- The roof of an electrical cabinet on a crane bridge. It also carries a beacon or an antenna of about 0.3 kg.
- The cabinet's folded shell measures 500 × 250 mm outside, with 4 mm corner radii.
- Seen from the roof's centre, the unit on top has M5 screws at y ±98 mm.
- Its leads enter through a rubber grommet that needs an 18 mm hole. Inside, they must drop between the mounting panel's edge at x -220 mm and the shell's inner face at x -248 mm, in front of the panel at y -100 mm.
- The hall is dusty, so no open holes.
- There is no access to nuts from inside once the cabinet is fitted out.
- 24 a year.

A flat sheet closes the shell: 500 × 250 mm with 4 mm corners, so its edge follows the folded walls and can be welded and painted as one body.

The sheet is 3 mm mild steel. The load is trivial; the thickness gives the pressed-in nuts a firm seat. Two 6.4 mm holes at ±98 mm take M5 self-clinching nuts. The unit can then be screwed on from above, and its base covers the holes. They are reamed after laser cutting, since clinching needs a true hole.

The grommet hole sits at x -228, y -40 mm. Leads fall past the panel's edge, and the grommet stays clear of the wall.

CAD program (FreeCAD, mm):

```python
"""Cabinet roof."""

import FreeCAD as App
import Part
from FreeCAD import Vector

BOTH = (-1, 1)
CLINCH_D = 6.4
TRAY_T = 3
CABINET_W = 500
CABINET_D = 250
SHEET_T = 2
ROOF_WAY = (-228, -40)
EAR, GROMMET_D = 8, 18
ROOF_BASE = (60, 180, 20)


def holes(d, places):
    return [Part.makeCylinder(d / 2, TRAY_T, place) for place in places]


def ears(unit):
    """The places of an electrical unit's two screws."""
    return [Vector(0, s * (unit[1] / 2 + EAR), 0) for s in BOTH]


def make_cabinet_roof():
    piece = Part.makeBox(CABINET_W, CABINET_D, TRAY_T,
                         Vector(-CABINET_W / 2, -CABINET_D / 2, 0))
    corners = [e for e in piece.Edges if e.BoundBox.ZLength > TRAY_T / 2]
    piece = piece.makeFillet(2 * SHEET_T, corners)
    cuts = holes(GROMMET_D, [Vector(*ROOF_WAY, 0)])
    cuts += holes(CLINCH_D, ears(ROOF_BASE))
    return piece.cut(cuts)


result = make_cabinet_roof()
Part.show(result)
```
